Three jaws centre and grip the work in a lathe chuck; this is number 1. Heights are in mm from the chuck's rear face, radii from its axis.

- Slot: 28 wide, floor at height 54, body face at 80. Ribs in its walls are 19 apart and 10.97 high, centred at 71.5.
- Drive: an Archimedean spiral rib, 5 wide, 10 pitch, radii 65 to 95.8, standing from height 54 to 58.9. With the gripping end at radius 21, the rib's middle crosses this slot at 72.5, 82.5 and 92.5.
- The other two jaws move alike at 120°. Their teeth are shifted, so they must not be confused with this one; its slot carries one dot.
- Grip bar of 6 to 100 from outside, and rings with bores of 85 to 220 from inside.
- Stay below height 135 and within radius 180 in use.
- Overload 26.3 kN, in coolant and chips.
- 3,000 a year.

Gripping faces and teeth must be hard over a tough core: 16MnCr5, forged, milled, case hardened to 58 HRC and ground.

The nose is bevelled to 120 degrees with a 7 mm face, so three noses close to a 4 mm bar. Risers at radii 56 and 91 mm cover ring bores of about 76 to 250 mm. Each has an undercut at its foot, so that a sharp-edged ring sits down on the ground pad. The top is at 120 mm, and the tail reaches 155 mm radius on a 100 mm bar.

Underneath are ten teeth, the first at 27.5 mm radius, which sets them midway between the turns. Their outer flanks are R50, tighter than the innermost turn, and their hollow flanks R100, flatter than the outermost, so they bear near the middle and never bind on their corners. Three share the overload: 26.3 kN over 3 × 127 mm² is 69 MPa. One dot in a guide groove marks the jaw.

CAD program (FreeCAD, mm):

```python
"""Jaw 1."""

import FreeCAD as App
import Part
from FreeCAD import Vector
from math import pi, radians, sqrt, tan

EDGE = 0.5
JAW_ANGLES = (-90, 30, 150)
WALL_Z = 59
GUIDE_FIT = 0.03
SLOT_W = 28
RIB_GAP, GUIDE_Z, GUIDE_H = 19, 71.5, 11  # ribs in the slot walls run in grooves in the jaws
DOT_R, DOT_AT, DOT_PITCH = 1.2, 106, 6  # one, two or three dots pair each jaw with its slot
SLOT_Z = 54  # floor of the slots, whose walls guide the jaws above and below the ribs
PITCH = 10
SPIRAL_W = 5
SPIRAL_R = 65
JAW_W = SLOT_W - GUIDE_FIT
NOSE_R, NOSE_W, NOSE_ANGLE, NOSE_CHAMFER = 21, 7, 120, 1
STEP_RADII, TREADS = (NOSE_R - EDGE, 56, 91, 126), (120, 106, 92)  # nose chamfer, two risers and tail; heights of the three levels
TAIL_R, JAW_TOP = STEP_RADII[-1], TREADS[0]
FITTED, REVERSE = 1, -1  # the steps fall outward; those of the second set, for large work, fall inward
PAD_W, PAD_H = 19, 1  # ground seat at the foot of each riser
RELIEF_H, RELIEF_DEEP = 3, 0.8  # undercut in each riser, for the wheel's corner and the work's edge
SIDE_CHAMFER, STEP_CHAMFER = 2.5, 1.5
SERRATIONS, SERRATION_PITCH, SERRATION_DEEP, SERRATION_LOW, SERRATION_R = {FITTED: 6, REVERSE: 3}, 9, 2, 67, 0.75
JAW_Z, TOOTH_Z, WEB_W, ROOT_R = WALL_Z + 0.5, SLOT_Z + 0.5, RIB_GAP - 1.5, 0.5
TOOTH_CONVEX, TOOTH_CONCAVE, TEETH_FROM = 50, 100, 27  # crescents that clear the tightest and the widest turn
TOOTH_W = PITCH - SPIRAL_W - 0.1
TOOTH_SIDE = PITCH / (2 * pi)  # the spiral's centre of curvature lies beside the axis
NOSE_SLOPE = tan(radians(90 - NOSE_ANGLE / 2))
CLOSE = NOSE_R - NOSE_W / 2 * NOSE_SLOPE  # travel until the noses meet


def polygon_face(points):
    """A flat face with straight sides between the points."""
    return Part.Face(Part.makePolygon([*points, points[0]]))


def turned(points):
    """Revolves a half section of (radius, height) points about Z."""
    section = polygon_face([Vector(-r, 0, z) for r, z in points])  # keeps the seam away from the jaw
    return section.revolve(Vector(0, 0, 0), Vector(0, 0, 1), 360)


def dots(number):
    """A row of marks along X, sunk into the web's face at -Y."""
    return [
        Part.makeCone(0, DOT_R, DOT_R, Vector(DOT_AT + i * DOT_PITCH, DOT_R - WEB_W / 2, GUIDE_Z), Vector(0, -1, 0))
        for i in range(number)
    ]


def spiral_radius(angle):
    """Radius of the middle of the scroll's rib."""
    return SPIRAL_R + PITCH * angle / 360


def jaw_teeth(number):
    """Radii of a jaw's teeth: they stand between the turns of the rib, a third of a pitch on from jaw to jaw."""
    first = TEETH_FROM + (spiral_radius(JAW_ANGLES[number - 1]) + PITCH / 2 - TEETH_FROM) % PITCH
    return [first + i * PITCH for i in range(int((TAIL_R - TOOTH_W - first) / PITCH) + 1)]


def jaw_levels(way):
    """For each level, from the highest down: the radius where it begins, that where it ends, and its height."""
    radii = STEP_RADII[::way]
    return list(zip(radii, radii[1:], TREADS))


def jaw_corner(radius, way):
    """Where the chamfer of a riser's upright edge meets the jaw's side."""
    return sqrt(radius**2 - (JAW_W / 2) ** 2) - way * STEP_CHAMFER


def jaw_outline(way):
    """The treads, pads and risers, from the high end to the low one."""
    high, low = STEP_RADII[::way][0], STEP_RADII[::way][-1]
    points = [(low, 0), (high, 0), (high, JAW_TOP - STEP_CHAMFER), (high + way * STEP_CHAMFER, JAW_TOP)]
    for foot, riser, tread in jaw_levels(way):
        if tread < JAW_TOP:
            points += [(foot, tread + RELIEF_H), (foot - way * RELIEF_DEEP, tread + RELIEF_H), (foot - way * RELIEF_DEEP, tread),
                       (foot + way * PAD_W, tread), (foot + way * (PAD_W + PAD_H), tread - PAD_H)]
            tread -= PAD_H
        points += [(riser - way * STEP_CHAMFER, tread), (riser, tread - STEP_CHAMFER)]
    return points


number = 1
way = FITTED

side, back = JAW_W / 2, 0 if way == FITTED else 2 * TAIL_R
serration = 1.5 * SERRATION_DEEP * sqrt(2)
nose = [(CLOSE + SLOT_W * NOSE_SLOPE, SLOT_W), (2 * TAIL_R, SLOT_W)]
groove = [(SLOT_W, GUIDE_H / 2 + EDGE), (side, GUIDE_H / 2 + EDGE), (side - EDGE, GUIDE_H / 2), (WEB_W / 2, GUIDE_H / 2)]

# bevelled nose
outline = [*reversed(nose), (CLOSE, 0), *[(x, -y) for x, y in nose]]
taper = polygon_face([Vector(x, y, 0) for x, y in outline]).extrude(Vector(0, 0, JAW_TOP))
taper = taper.makeChamfer(NOSE_CHAMFER, [e for e in taper.Edges if e.CenterOfMass.z > JAW_TOP - EDGE])

# one chamfered block for each level, then the curved risers and the nose
levels = []
for _, riser, tread in jaw_levels(way):
    corner = jaw_corner(riser, way)
    outline = [(back, -side), (corner, -side), (corner + way * side, 0), (corner, side), (back, side)]
    level = polygon_face([Vector(x, y, TOOTH_Z) for x, y in outline]).extrude(Vector(0, 0, tread - TOOTH_Z))
    top_sides = [e for e in level.Edges if e.CenterOfMass.z > tread - EDGE and abs(e.CenterOfMass.y) > side - EDGE]
    levels.append(level.makeChamfer(SIDE_CHAMFER, top_sides))
jaw = levels[0].multiFuse(levels[1:]).removeSplitter()
jaw = jaw.common(turned(jaw_outline(way))).common(taper)

# gripping face and its serrations
bar = Part.makeBox(serration, 2 * JAW_W, serration, Vector(-serration / 2, -JAW_W, -serration / 2))
bar = bar.makeFillet(SERRATION_R, [e for e in bar.Edges if e.Length > JAW_W])
bar = bar.rotated(Vector(0, 0, 0), Vector(0, 1, 0), 45)
serrations = [
    bar.translated(Vector(NOSE_R - SERRATION_DEEP / 2, 0, SERRATION_LOW + i * SERRATION_PITCH))
    for i in range(SERRATIONS[way])
]
jaw = jaw.cut(Part.makeBox(2 * NOSE_R, 2 * JAW_W, 3 * JAW_TOP, Vector(-NOSE_R, -JAW_W, -1.5 * JAW_TOP)))
jaw = jaw.cut(serrations)

# guide grooves; their chamfers clear the roots of the ribs
outline = [*groove, *[(y, -z) for y, z in reversed(groove)]]
grooves = polygon_face([Vector(0, y, GUIDE_Z + z) for y, z in outline]).extrude(Vector(TAIL_R, 0, 0))
roots = [e for e in grooves.Edges if e.Length > SLOT_W and e.CenterOfMass.y < WEB_W / 2 + EDGE]
grooves = grooves.makeFillet(ROOT_R, roots)
jaw = jaw.cut(grooves).cut(grooves.mirror(Vector(0, 0, 0), Vector(0, 1, 0)))
jaw = jaw.cut(dots(number))

# gaps between the teeth
reach = side + 2 * TOOTH_SIDE  # the crescents end beyond the jaw's sides
low, high = TOOTH_SIDE - reach, TOOTH_SIDE + reach
teeth = []
for radius in jaw_teeth(number):
    outer, inner = radius + TOOTH_W / 2, radius - TOOTH_W / 2
    outer_end = outer - TOOTH_CONVEX + sqrt(TOOTH_CONVEX**2 - reach**2)
    inner_end = inner - TOOTH_CONCAVE + sqrt(TOOTH_CONCAVE**2 - reach**2)
    outer_low, outer_high = Vector(outer_end, low, JAW_Z), Vector(outer_end, high, JAW_Z)
    inner_low, inner_high = Vector(inner_end, low, JAW_Z), Vector(inner_end, high, JAW_Z)
    crescent = Part.Wire([
        Part.Arc(outer_low, Vector(outer, TOOTH_SIDE, JAW_Z), outer_high).toShape(),
        Part.LineSegment(outer_high, inner_high).toShape(),
        Part.Arc(inner_high, Vector(inner, TOOTH_SIDE, JAW_Z), inner_low).toShape(),
        Part.LineSegment(inner_low, outer_low).toShape(),
    ])
    teeth.append(Part.Face(crescent).extrude(Vector(0, 0, -PITCH)))
gaps = Part.makeBox(3 * TAIL_R, 2 * JAW_W, PITCH, Vector(-1.5 * TAIL_R, -JAW_W, JAW_Z - PITCH)).cut(teeth)
jaw = jaw.cut(gaps).removeSplitter()

result = jaw
Part.show(result)
```
